This plate closes the top of a solder duct and joins it to a pump and a nozzle. The duct's wall is a U, 106 mm wide outside, rounded about the pump's axis; from that axis it runs 600 mm to a 2 mm end plate. An impeller disc of 82 mm turns in the plate, flush with its top. Round it stands a sleeve, 92 mm outside and 88 inside, and two 12 mm posts stand 58 mm along the duct and 38 mm to either side. The nozzle's riser, 70 x 370 mm outside with 2 mm walls, is centred at 415 mm. All but the disc is welded on, and everything lies in molten solder at up to 300 °C, which attacks stainless steel. Pressure from below is 8 kPa. The shop needs 240 a year.

The plate has to seal against the wall, let the disc turn and pass the flow upward. It is flat titanium grade 2, 2 mm thick, because solder spares titanium. Across the 102 mm channel the stress is about 0.008 x 102² / (2 x 2²) = 10 N/mm², which is low.

The outline stands 2 mm outside wall and end plate, so every seam is a plain fillet weld on a visible step: 110 mm wide, rounded at 55 mm, ending at 604.

An 84 mm hole leaves the disc 1 mm all round. The disc itself closes the opening, and what leaks past rises into the sleeve, whose 88 mm bore lies outside the hole.

The riser's window is 362 x 62 mm. That is 2 mm inside the riser's bore on each side, so its thin wall stands wholly on metal while it is welded. Laser cutting gives outline, hole and window in one pass.

CAD program (build123d, mm):

```python
"""Duct roof."""

from build123d import *

SHEET = 2
BEAM_YS = (-330, 300)
MID_Y = sum(BEAM_YS) / 2
POT_Y = 100
PUMP_Y = 300
DUCT_W = 106
RISER = (70, 370)
RISER_Y = MID_Y - POT_Y
CUT = Mode.SUBTRACT
ON_BASE = (Align.CENTER, Align.CENTER, Align.MIN)


def rod(d, length, *spots, mode=Mode.ADD):
    with Locations(*(spots or [Pos()])):
        Cylinder(d / 2, length, align=ON_BASE, mode=mode)


def drill(d, depth, *spots):
    rod(d, depth, *spots, mode=CUT)


def pad(w, h, r, thickness, *spots, mode=Mode.ADD):
    """A rectangle with corners of radius r, raised from each spot."""
    with BuildSketch() as outline:
        RectangleRounded(w, h, r) if r else Rectangle(w, h)
    extrude([spot * outline.face() for spot in spots or [Pos()]], thickness, mode=mode)


def hairpin(radius, t, legs, z0, z1):
    """A strip rolled round the z axis, with straight legs toward +x; t = radius gives a solid plate."""
    with BuildSketch(Plane.XY.offset(z0)) as section:
        for r, mode in ((radius, Mode.ADD), (radius - t, CUT))[: 1 + (t < radius)]:
            Circle(r, mode=mode)
            Rectangle(legs, 2 * r, align=(Align.MIN, Align.CENTER), mode=mode)
        with Locations((legs, 0)):
            Rectangle(radius, 2 * radius, align=(Align.MIN, Align.CENTER), mode=CUT)
    return section.sketch, z1 - z0


DUCT_LENGTH = PUMP_Y - RISER_Y + RISER[1] / 2

with BuildPart() as plate:
    extrude(*hairpin(DUCT_W / 2 + 2, DUCT_W, DUCT_LENGTH + 4, 0, SHEET))
    drill(84, SHEET)
    pad(RISER[1] - 8, RISER[0] - 8, 3, SHEET, Pos(PUMP_Y - RISER_Y, 0), mode=CUT)

result = plate.part
```
